A reducer in the hip housing of a gait trainer works the knee through a link. Design the crank between them; 200 a year. Take the reducer's output face as zero. It has eight M4 threads on a 46 mm circle and a 31 mm centring bore, 2 mm deep; the hollow input shaft, 26 mm across, turns inside and stands 1 mm proud. The link's pivot is held by an M8 screw 50 mm from the axis. The link is 6 mm thick, its middle 12.5 mm above zero, and sweeps over the crank. It pulls with up to 3.8 kN, at 25° to the crank's arm in the worst position. The drive gives 80 N m at its peak. At the end of travel the arm must meet a 22 mm buffer, 62 mm from the axis, with the arm 20° short of it; a runaway gives 8.7 kN there. A post with a 6 mm pin, carrying an encoder magnet, is pressed in on the axis.

The link leaves 9.5 mm above the reducer's face, so the crank is a flat plate, 8 mm thick, with its screw heads sunk 4.2 mm. It is milled from C45 and blackened.

The link pulls 8.5 mm above the plate's middle. The 3.4 kN along the arm therefore bends it by 29 N m: about 100 MPa beside the eye, where the arm is some 27 mm wide, plus 16 MPa of pull. A runaway on the buffer gives at most 8700 × 21 / 1290 = 142 MPa where the arm leaves the flange. C45 bears both.

The flange is 58 mm across. The arm tapers from a 20 mm root radius to a 12 mm eye, the radius that meets the buffer at 20°. Its inside corners have 8 mm fillets.

A 30.96 mm spigot, 1.5 mm high, centres it. A 27 mm recess through the spigot and 1.5 mm into the flange clears the turning input shaft.

The model, in CadQuery:

```python
"""Knee crank."""

from math import acos, cos, degrees, radians, sin
import cadquery as cq

OUTPUT_PCD = 46
OUTPUT_PILOT = 31
FLANGE_D, FLANGE_T, ARM_ROOT_R, EYE_R, CRANK_R, HEAD_D, HEAD_SINK = 58, 8, 20, 12, 50, 8, 4.2
CLEAR = {3: 3.4, 4: 4.5, 5: 5.5, 6: 6.6, 8: 9}


def polar(r, angle, centre=(0, 0)):
    return centre[0] + r * cos(radians(angle)), centre[1] + r * sin(radians(angle))


PILOT = (OUTPUT_PILOT - 0.04, 27, 1.5)  # diameter, bore, height


def flange_plate():
    """The round flange and its tapering arm, with the corners between them rounded."""
    eye = (CRANK_R, 0)
    tangent = degrees(acos((ARM_ROOT_R - EYE_R) / CRANK_R))
    arm = (
        cq.Workplane("XY")
        .moveTo(*polar(ARM_ROOT_R, -tangent))
        .lineTo(*polar(EYE_R, -tangent, eye))
        .threePointArc((CRANK_R + EYE_R, 0), polar(EYE_R, tangent, eye))
        .lineTo(*polar(ARM_ROOT_R, tangent))
        .close()
        .extrude(FLANGE_T)
    )
    return (
        cq.Workplane("XY")
        .circle(FLANGE_D / 2)
        .extrude(FLANGE_T)
        .union(arm)
        .edges("|Z")
        .edges("<X")
        .fillet(8)
    )


def output_flange():
    """Bolts on a reducer's output at z = 0; its arm meets the stops."""
    pilot = (
        cq.Workplane("XY")
        .circle(PILOT[0] / 2)
        .extrude(-PILOT[2])
        .faces("<Z")
        .edges()
        .chamfer(0.3)
    )
    # clears the hollow input shaft
    bore = cq.Workplane("XY", origin=(0, 0, -PILOT[2])).circle(PILOT[1] / 2).extrude(2 * PILOT[2])
    return (
        flange_plate()
        .union(pilot)
        .cut(bore)
        .faces(">Z")
        .workplane(origin=(0, 0, 0))
        .polarArray(OUTPUT_PCD / 2, 0, 360, 8)
        .cboreHole(CLEAR[4], HEAD_D, HEAD_SINK)
    )


POST_PIN = 6

crank = (
    output_flange()
    .faces(">Z")
    .workplane(origin=(0, 0, 0))
    .hole(POST_PIN)
    .faces(">Z")
    .workplane(origin=(CRANK_R, 0, 0))
    .hole(8)  # M8
)

result = crank
```
